In a slide stainer, two parallel screws must turn at 1 rpm in opposite senses and stay in step. A train of four equal wheels links them: one on each screw and two idlers between.

- Neighbouring axes are 36 mm apart. A driver with 36 teeth of module 1, 20° pressure angle and 5 mm face meshes with one idler.
- The screws' shafts are 5.98 mm, with a flat 2.5 mm from the axis over the last 7 mm. A tooth must be centred on the flat, which sets the screws' timing.
- The idlers turn on fixed 5.94 mm pins, with 11.3 mm between the pin's head and the mounting plate.
- The space beside the plate is 14 mm deep.
- A slip clutch limits the torque to 0.15 Nm.
- The screws' lead is 32 mm where they push slides.
- Four per machine, 1600 a year.

The 36 mm spacing and the driver fix 36 teeth of module 1, and a 6 mm bore is close on the screws' shafts yet free on the idler pins.

Brass turns and hobs cleanly and runs well on a steel pin. The load is small: 0.15 Nm at 18 mm radius is 8.3 N, or about 4 MPa at the root of a 5 mm face.

A 14 mm hub brings the length to 11 mm. That leaves an idler 0.3 mm of end play, and a bore nearly two diameters long keeps it from tipping. The hub also hides an M3 set screw 4 mm long, in line with a tooth, so tightening it on the flat sets the timing.

Each tooth is 0.15 mm thin, so small errors in spacing don't bind the train. Three meshes with 0.3 mm of play let the screws differ by 2.9°, which is 0.25 mm along a 32 mm lead.

The model, in build123d:

```python
"""Gear."""

from math import acos, cos, degrees, pi, radians, tan
from build123d import *

X = Vector(1, 0, 0)
Z = Vector(0, 0, 1)
UP = (Align.CENTER, Align.CENTER, Align.MIN)
CUT = Mode.SUBTRACT
SHAFT_D = 6
TEETH = 36
GEAR_T = 5
GEAR_L = 11
GEAR_HUB = 14
BACKLASH = 0.15
CLUTCH_D = 10


def aim(point, way):
    """A place whose z axis points along way."""
    return Plane(point, z_dir=way).location


def holes(points, way, d, depth):
    with Locations(*[aim(p, way) for p in points]):
        Cylinder(d / 2, depth, align=UP, mode=CUT)


hub = True

pitch = TEETH / 2
base, root, tip = pitch * cos(radians(20)), pitch - 1.25, pitch + 1
involute = lambda r: tan(acos(base / r)) - acos(base / r)
half = lambda r: degrees((pi / 2 - BACKLASH) / TEETH + involute(pitch) - involute(max(r, base)))
with BuildPart() as gear:
    with BuildSketch(mode=Mode.PRIVATE) as tooth:
        with BuildLine():
            a, b = ([Vector(r, 0).rotate(Axis.Z, s * half(r)) for r in (root - 0.5, base + 0.1, pitch, tip)] for s in (-1, 1))
            ThreePointArc(*a[1:])
            ThreePointArc(*b[1:])
            ThreePointArc(a[3], (tip, 0), b[3])
            Polyline(a[1], a[0], b[0], b[1])
        make_face()
    with BuildSketch():
        Circle(root)
        with PolarLocations(0, TEETH):
            add(tooth.sketch)
    extrude(amount=GEAR_T)
    if hub:
        Cylinder(GEAR_HUB / 2, GEAR_L, align=UP)
        holes([(0, 0, (GEAR_T + GEAR_L) / 2)], X, 3, GEAR_HUB / 2)
    holes([(0, 0, 0)], Z, SHAFT_D if hub else CLUTCH_D, GEAR_L)

result = gear.part
```
